For first set-up, a technician connects a laptop to a rack instrument by a USB micro-B cord. The socket sits on a circuit board behind a steel front wall. Taking the wall's outer face and the board's top as datum, the board's edge is 2 mm behind the face, and the wall's opening is 11.4 x 9 mm with its centre 1.3 mm up.

The plug's metal nose is 6.85 x 1.8 mm, and its moulded grip, 10.6 x 8.5 mm, may enter the opening. The nose should find its way in by feel, since the rack is often dark. 4,000 are needed a year, for dry indoor use.

I use a bought micro-B socket, soldered to the board. Its body is 7.5 mm wide, 2.6 high and 5 deep, and the mouth is 6.9 x 1.85 mm with two chamfered lower corners, so the plug enters one way up. A tongue 5 mm wide stands in it.

The socket is much smaller than the plug's grip, so the grip has to come into the wall for the nose to seat. I therefore let the body overhang the board's edge by 0.7 mm and keep its front, flare included, 0.8 mm behind the wall's outer face. Nothing then stands out to be knocked.

A flare 8.04 mm wide in front of the body gives the nose a rim to find, and leads it in. A mouth that ran straight through it at 6.9 x 1.85 mm would be only 0.025 mm clear of the nose on each side. So I order a socket with lips that splay out to about 7.4 x 2.3 mm inside at their front, which catch a nose that comes 0.25 mm off centre. The tongue ends behind the lips, so the nose meets them first. The flare is centred on the mouth and reaches 0.15 mm below the board's top, which it can do because it lies in front of the board's edge.

The part in FreeCAD (millimetres):

```python
"""Console socket. USB micro-B: mouth 6.9 x 1.85, body's front on y = 0, with a flare 8.04 wide before it.
y = 0 lies 1.3 behind the wall's outer face, +y points out of the case, and z = 0 is the board's top."""

import FreeCAD as App
import Part
from FreeCAD import Vector

CONSOLE_W = 7.5
CONSOLE_H = 2.6


def outline(w, h, y):
    """A w x h rectangle across y, centred on the mouth, its two lower corners cut by 0.7."""
    x = w / 2
    bottom = (CONSOLE_H - h) / 2
    top = (CONSOLE_H + h) / 2
    return Part.makePolygon([
        Vector(-x + 0.7, y, bottom),
        Vector(x - 0.7, y, bottom),
        Vector(x, y, bottom + 0.7),
        Vector(x, y, top),
        Vector(-x, y, top),
        Vector(-x, y, bottom + 0.7),
        Vector(-x + 0.7, y, bottom),
    ])


socket = Part.makeBox(CONSOLE_W, 5, CONSOLE_H, Vector(-CONSOLE_W / 2, -5, 0))
# The flare is centred on the mouth; it hangs 0.15 below the board's top, in front of the board's edge
flare = Part.makeBox(8.04, 0.53, CONSOLE_H + 0.3, Vector(-8.04 / 2, 0, -0.15))

mouth = Part.Face(outline(6.9, 1.85, 0.53))
tongue = Part.makeBox(5, 4.03, 0.6, Vector(-5 / 2, 0.53 - 4.03, (CONSOLE_H - 0.6) / 2))
cavity = mouth.extrude(Vector(0, -4.03, 0)).cut(tongue)

# The flare's lips splay from the mouth to 7.4 x 2.3 at their front; the tongue ends behind them
throat = outline(6.9, 1.85, 0)
lips = outline(7.4, 2.3, 0.53)
lead_in = Part.makeLoft([throat, lips], True, True)

result = socket.fuse(flare).cut(cavity).cut(lead_in)
Part.show(result)
```
